Inside the rehabilitation trainer, a pedal lever and an arm lever swing together because a rigid link joins their cranks. Please design that link.

Datum is the pin on the pedal crank. The second pin, on the arm crank, lies 80 mm away, and the line between them stays level throughout the stroke. Both pins are 16 mm in diameter. They run in bought lined steel bushes, 16 × 18 × 12 mm, pressed into the link and good for 140 MPa.

The force runs along the link, reverses with every step and peaks at 4.8 kN. The cranks on either side leave 27.9 mm between them. A second link works in the same plane, moving the opposite way. Its pin line comes as near as 28.9 mm, and the two must not touch. Dry, indoors, under covers. 600 a year.

With its neighbour 28.9 mm away at the closest, the link can be no wider than that if both are alike. At 26 mm wide they pass with 2.9 mm to spare.

The width leaves only 4 mm of steel on each side of an 18 mm bush, so thickness has to carry the force. At 12.7 mm the net section is (26 − 18) × 12.7 = 102 mm², and 4.8 kN gives 47 MPa. That is low enough for a load that reverses at every step. The thickness also covers the whole 12 mm bush, whose pressure is 4,800 / (16 × 12) = 25 MPa.

The shape is a plain slot outline with round ends, laser cut from S355 plate. A laser edge is not good enough for a press fit, so both bores are reamed in a jig, which also holds the 80 mm spacing. The pieces are tumbled, then zinc plated with the bores masked.

CAD program (FreeCAD, mm):

```python
"""Coupler."""

import FreeCAD as App
import Part
from FreeCAD import Vector
import math

PEDAL_AXIS = (-495, 137)
ARM_AXIS = (-415, 137)
COUPLER_T = 12.7
COUPLER_W = 26
BUSH_D = 18


def minus(a, b):
    return a[0] - b[0], a[1] - b[1]


def plate(shape, thickness, holes=()):
    """A flat piece with round holes (place, diameter)."""
    part = shape.extrude(Vector(0, 0, thickness))
    for at, d in holes:
        part = part.cut(Part.makeCylinder(d / 2, thickness, Vector(*at, 0)))
    return part


def link_shape(a, b, width):
    a, b = Vector(*a, 0), Vector(*b, 0)
    r = width / 2
    along = (b - a) * (r / math.dist(a, b))
    side = Vector(-along.y, along.x, 0)
    outline = [
        Part.LineSegment(a - side, b - side),
        Part.Arc(b - side, b + along, b + side),
        Part.LineSegment(b + side, a + side),
        Part.Arc(a + side, a - along, a - side),
    ]
    return Part.Face(Part.Wire([edge.toShape() for edge in outline]))


ends = (0, 0), minus(ARM_AXIS, PEDAL_AXIS)

result = plate(link_shape(*ends, COUPLER_W), COUPLER_T, [(p, BUSH_D) for p in ends])
Part.show(result)
```
